The central frame of a 90 g toy quadcopter holds four square 3 mm carbon tubes (bore 2 mm) whose axes cross at the datum, at 45 degrees to the nose (-y), and whose inner ends lie 10.4 mm from it; each must come out with hand tools, with the 3.4 x 1.3 mm plug on the leads inside it. A circuit board lies 6 mm above the datum, with screws at x ±16.5, y -16.5 and x ±15.5, y 15.5, while a battery tray's top edge lies 2.6 mm below it and the tray's 3.4 mm posts, at x ±16, y -5 and 4, bear 1.1 mm below it, and a 12 mm wide foam pad pushes up at height +1.2 mm from y 11.5 to 23.5. The battery, 25 mm wide, slides into the tray from the tail, and its top may come up to 2.6 mm below the datum. A hard landing pulls each tube down with 9.5 N, 117 mm from the datum, and we need 100,000 frames a year.

The landing load decides this part. I make the frame 53 mm across, so each tube sits 16.1 mm deep. Its set screw, 23.3 mm from the datum, lifts it off the mouth's lower edge, so the tube tips on the screw, and 9.5 N acting 94 mm outside the screw gives 9.5 x 94 / 12.9 = 69 N at the tube's inner end. A thin flat plate would bend there. I therefore join the sockets by a central dish with its 1.4 mm floor at the bottom, and put a 1.4 mm deck round it at the top, so the two work as flanges. Corners under the deck have 0.6 mm radii.

The frame is moulded in ABS, with a slide for each socket. Short crush ribs centre the tube and an M1.6 set screw from below holds it. The screw stands 1 mm off the tube's centreline, under its solid side rather than the thin flat below the bore. A 4.4 x 1.6 mm slot through each socket lets the plug pass. Posts carry the board, and 1.5 mm recesses locate the tray's posts.

The model, in CadQuery:

```python
"""Centre frame."""

import math
import cadquery as cq

WALL = 1.1  # mouldings
DRAFT = 0.7
GRIP, LEAD_IN = 0.1, 0.3  # a seat's crush ribs are GRIP under size
CRUSH_RIB_D, CRUSH_RIB_L = 0.6, 3  # short, so that a hand pushes the fit home
LARGE_LENGTH = 4
LARGE_PILOT = 1.1
LARGE_CLEAR = 1.8
SET_SCREW = 1.6
BOSS_D = 3.4
BOSS_ROOT, SEAT_R = 0.3, 0.25  # radii at a boss's foot, and in a corner that must pass the square boom
ROTOR_SPACING = 166
ARM = ROTOR_SPACING / math.sqrt(2)  # centre to rotor shaft
BOOM_Z = 59
BOOM = 3
BOOM_L = 84
BOOM_SLIP = 0.15  # takes a tube of up to 3.1
BOOM_END = -23
SOCKET = BOOM + 2 * WALL
RING_D, RING_WALL, RING_DOWN = 53, 1.2, 3
FRAME_ROOT, FRAME_CORNER, RING_BLEND, RIB_BLEND = 0.6, 0.8, 2, 8  # radii under the deck, of upright corners, and where ring and ribs meet the sockets
BOOM_START = ARM + BOOM_END - BOOM_L
SOCKET_W, PLUG_WAY_W, PLUG_WAY_H, PLUG_WAY_R = 6.4, 4.4, 1.6, 0.5  # the motor's plug passes through the socket, so an arm comes out whole
HUB_HALF, HUB_R, HUB_WALL, DECK_HALF, RIB_X = 10.6, 2, 1.4, 14.5, 13.5  # the hub's floor and the deck round it are the flanges that carry the booms' moments
PAD_X, PAD_YS, PAD_D, PAD_RECESS = 16, (-5, 4), 6, 1.5
POSTS = [(side * at, way * at) for way, at in ((-1, 16.5), (1, 15.5)) for side in (1, -1)]  # the board fits one way only
UNDER_BOSS_R, UNDER_BOSS_H, UNDER_BOSS_ASIDE = 23.3, 3, 1  # its set screw bears under the boom's side wall, not on the thin flat
BOARD_T = 0.8
BOARD_Z = 65
CELL_W = 25
TRAY_WALL = WALL
TRAY_HALF = CELL_W / 2 + 0.5 + TRAY_WALL
FOAM_W = 12


def lean(length, angle=DRAFT):
    return abs(length) * math.tan(math.radians(angle))


def turned(points):
    """A round solid about the z axis, from its half section."""
    return cq.Workplane("XZ").polyline(points).close().revolve(360, (0, 0, 0), (0, 1, 0))


def crush_rib(depth):
    """A rib at the floor of a seat along +z, with a ramp toward the mouth."""
    r = CRUSH_RIB_D / 2
    start = max(depth - CRUSH_RIB_L, 2 * LEAD_IN)
    return turned([(0, start - LEAD_IN), (r - lean(LEAD_IN, 25), start - LEAD_IN), (r, start), (r, depth + 1), (0, depth + 1)])


def box_seat(width, height, depth, radius):
    """A four-sided seat along +z, with a lead-in at its mouth."""
    mouth = cq.Sketch().rect(width + 2 * LEAD_IN, height + 2 * LEAD_IN).vertices().fillet(radius + LEAD_IN).reset()
    throat = cq.Sketch().rect(width, height).vertices().fillet(radius).reset()
    lead_in = cq.Workplane().placeSketch(mouth, throat.moved(cq.Location(cq.Vector(0, 0, LEAD_IN)))).loft(ruled=True)
    return cq.Workplane(origin=(0, 0, LEAD_IN)).placeSketch(throat).extrude(depth - LEAD_IN).union(lead_in)


def rooted_boss(length):
    """A screw's boss along +z, with a radius round its foot."""
    r = BOSS_D / 2
    rim = r + 1.5 * BOSS_ROOT
    section = (
        cq.Sketch()
        .polygon([(0, -BOSS_ROOT), (rim, -BOSS_ROOT), (rim, 0), (r, 0), (r - lean(length), length), (0, length), (0, -BOSS_ROOT)])
        .vertices(cq.selectors.NearestToPointSelector((r, 0, 0)))
        .fillet(BOSS_ROOT)
        .reset()
    )
    return cq.Workplane("XZ").placeSketch(section).revolve(360, (0, 0, 0), (0, 1, 0))


def pocket(plan, mouth, floor, radius=0):
    """The cutter of a drafted pocket between two heights, with a radius round its floor."""
    cutter = cq.Workplane(origin=(0, 0, mouth)).placeSketch(plan).extrude(floor - mouth, taper=DRAFT)
    return cutter.faces(">Z" if floor > mouth else "<Z").edges().fillet(radius) if radius else cutter


def sector(near, far, inner, outer, inset=0):
    """The plan of the room between two sockets, from x = near out to far or to the ring, with the radii of its inner and outer corners."""
    aside = SOCKET_W / math.sqrt(2) + inset * math.sqrt(2)
    near, far = near + inset, far - inset
    return (
        cq.Sketch()
        .polygon([(near, aside - near), (far, aside - far), (far, far - aside), (near, near - aside), (near, aside - near)])
        .circle(RING_D / 2 - RING_WALL - inset, mode="i")
        .clean()
        .vertices("<Y or >Y")
        .fillet(outer - inset)
        .reset()
        .vertices("<X")
        .fillet(inner - inset)
        .reset()
    )


def hub_room():
    """The dish's inside, with its corners cut off by the ends of the sockets."""
    far = HUB_HALF - HUB_WALL
    near = (BOOM_START - HUB_WALL - 0.05) * math.sqrt(2) - far
    corners = [(far, -near), (far, near), (near, far), (-near, far), (-far, near), (-far, -near), (-near, -far), (near, -far), (far, -near)]
    plan = cq.Sketch().polygon(corners).vertices().fillet(HUB_R).reset()
    return pocket(plan, SOCKET / 2, HUB_WALL - SOCKET / 2, FRAME_ROOT)


def frame_pockets():
    """The hollows under the deck: between hub and ribs, and before and behind the hub."""
    side, end = (
        pocket(sector(HUB_HALF, far, RING_BLEND, outer), -RING_DOWN, SOCKET / 2 - HUB_WALL, FRAME_ROOT)
        for far, outer in ((RIB_X - RING_WALL / 2, FRAME_CORNER), (RING_D, RING_BLEND))
    )
    return [cutter.rotate((0, 0, 0), (0, 0, 1), 90 * k) for k, cutter in enumerate((side, end, side, end))]


def deck_windows():
    """One in front, and one each side of the bridge that carries the battery's pad."""
    front, back = (
        sector(HUB_HALF, RING_D, RING_BLEND, RING_BLEND, FRAME_ROOT / 3).rect(2 * DECK_HALF, RING_D, mode="s")
        for _ in range(2)
    )
    front = front.vertices("<X").fillet(FRAME_CORNER).reset()
    back = (
        back.push([(0, FOAM_W / 2 + WALL - RING_D / 2)])
        .rect(2 * RING_D, RING_D, mode="s")
        .reset()
        .vertices("<X or <Y")
        .fillet(FRAME_CORNER)
        .reset()
    )
    front_window = pocket(front, SOCKET / 2, 0).rotate((0, 0, 0), (0, 0, 1), -90)
    back_window = pocket(back, SOCKET / 2, 0).rotate((0, 0, 0), (0, 0, 1), 90)
    return [front_window, back_window, back_window.mirror("YZ")]


def pad_room(inset):
    """The plan of the window between rib and ring, less the pads for the tray's screws."""
    return (
        sector(RIB_X + RING_WALL / 2, RING_D, RIB_BLEND, RING_BLEND, inset)
        .push([(PAD_X, y) for y in PAD_YS])
        .circle(PAD_D / 2 + inset, mode="s")
        .reset()
        .vertices(cq.selectors.BoxSelector((0, -RING_D, -1), (PAD_X, RING_D, 1)))
        .fillet(FRAME_CORNER - inset)
        .reset()
    )


def side_openings():
    """The cutters of both windows between rib and ring: from below round the pads for the tray's screws, and from above down onto them."""
    depth = RING_DOWN + FRAME_ROOT
    below = (
        cq.Workplane(origin=(0, 0, -RING_DOWN))
        .placeSketch(pad_room(0), pad_room(lean(depth)).moved(cq.Location(cq.Vector(0, 0, depth))))
        .loft(ruled=True)
    )
    above = pocket(sector(RIB_X + RING_WALL / 2, RING_D, RIB_BLEND, RING_BLEND), SOCKET / 2, 0, BOSS_ROOT)
    return [below, below.mirror("YZ"), above, above.mirror("YZ")]


def frame_boom_pin():
    """The boom's seat, and the way for the motor's plug, which widens at its mouth and runs on into the hub."""
    mouth = RING_D / 2
    depth = mouth - BOOM_START

    # the seat's ribs only centre the boom: a set screw holds it
    wall = (BOOM + BOOM_SLIP) / 2
    sunk = (CRUSH_RIB_D - GRIP - BOOM_SLIP) / 2
    seat = box_seat(2 * wall, 2 * wall, depth, SEAT_R)
    rib = crush_rib(depth)
    for a in (1, -1):
        for b in (1, -1):
            seat = seat.cut(rib.translate((a * (wall + sunk), b * wall / 2, 0)))
            seat = seat.cut(rib.translate((a * wall / 2, b * (wall + sunk), 0)))

    way = box_seat(PLUG_WAY_H, PLUG_WAY_W, depth + HUB_WALL + 0.3, PLUG_WAY_R)
    return [cutter.rotate((0, 0, 0), (0, 1, 0), -90).translate((mouth, 0, 0)) for cutter in (seat, way)]


def set_screws():
    """Where each boom's set screw stands, in plan."""
    x, y = ((UNDER_BOSS_R + way * UNDER_BOSS_ASIDE) / math.sqrt(2) for way in (1, -1))
    return [(a * x, b * y) for a in (1, -1) for b in (1, -1)]


def tray_screws():
    return [(side * PAD_X, y) for side in (1, -1) for y in PAD_YS]


# a disc with the ring's rim under it, relieved over the cell's way in
half, outer, inner = SOCKET / 2, RING_D / 2, RING_D / 2 - RING_WALL - 0.1
frame = turned([
    (0, -half),
    (inner - FRAME_ROOT, -half),
    (inner, -RING_DOWN),
    (outer - lean(RING_DOWN), -RING_DOWN),
    (outer, 0),
    (outer - lean(half), half),
    (0, half),
])
relief = (
    cq.Workplane(origin=(0, (RIB_X + RING_D) / 2, -RING_DOWN))
    .rect(2 * TRAY_HALF, RING_D - RIB_X)
    .extrude(RING_DOWN - half, taper=30)
)
frame = frame.cut(relief)

# what the hollows leave is the ring, four sockets, two ribs and the hub: a dish in a deck
for cutter in [hub_room(), *frame_pockets(), *deck_windows(), *side_openings()]:
    frame = frame.cut(cutter)

# seats for the tray's posts, bosses for the set screws, posts for the board and seats for the booms
seat_r = (BOSS_D + 0.35) / 2
tray_seat = turned([
    (0, -half),
    (seat_r + LEAD_IN, -half),
    (seat_r, LEAD_IN - half),
    (seat_r, PAD_RECESS - half),
    (LARGE_CLEAR / 2, PAD_RECESS - half),
    (LARGE_CLEAR / 2, 0),
    (0, 0),
])
for x, y in tray_screws():
    frame = frame.cut(tray_seat.translate((x, y, 0)))

under_boss = rooted_boss(UNDER_BOSS_H).rotate((0, 0, 0), (1, 0, 0), 180)
for x, y in set_screws():
    frame = frame.union(under_boss.translate((x, y, -half)))

post = rooted_boss(BOARD_Z - BOOM_Z - half)
for x, y in POSTS:
    frame = frame.union(post.translate((x, y, half)))
pilots = (
    cq.Workplane(origin=(0, 0, BOARD_Z - BOOM_Z))
    .pushPoints(POSTS)
    .circle(LARGE_PILOT / 2)
    .extrude(-(LARGE_LENGTH - BOARD_T + 0.6))
)
frame = frame.cut(pilots)

for cutter in frame_boom_pin():
    for k in range(4):
        frame = frame.cut(cutter.rotate((0, 0, 0), (0, 0, 1), 45 + 90 * k))

set_screw_holes = (
    cq.Workplane(origin=(0, 0, -half - UNDER_BOSS_H))
    .pushPoints(set_screws())
    .circle(SET_SCREW / 2)
    .extrude(UNDER_BOSS_H + WALL + 0.2)
)
frame = frame.cut(set_screw_holes)

result = frame
```
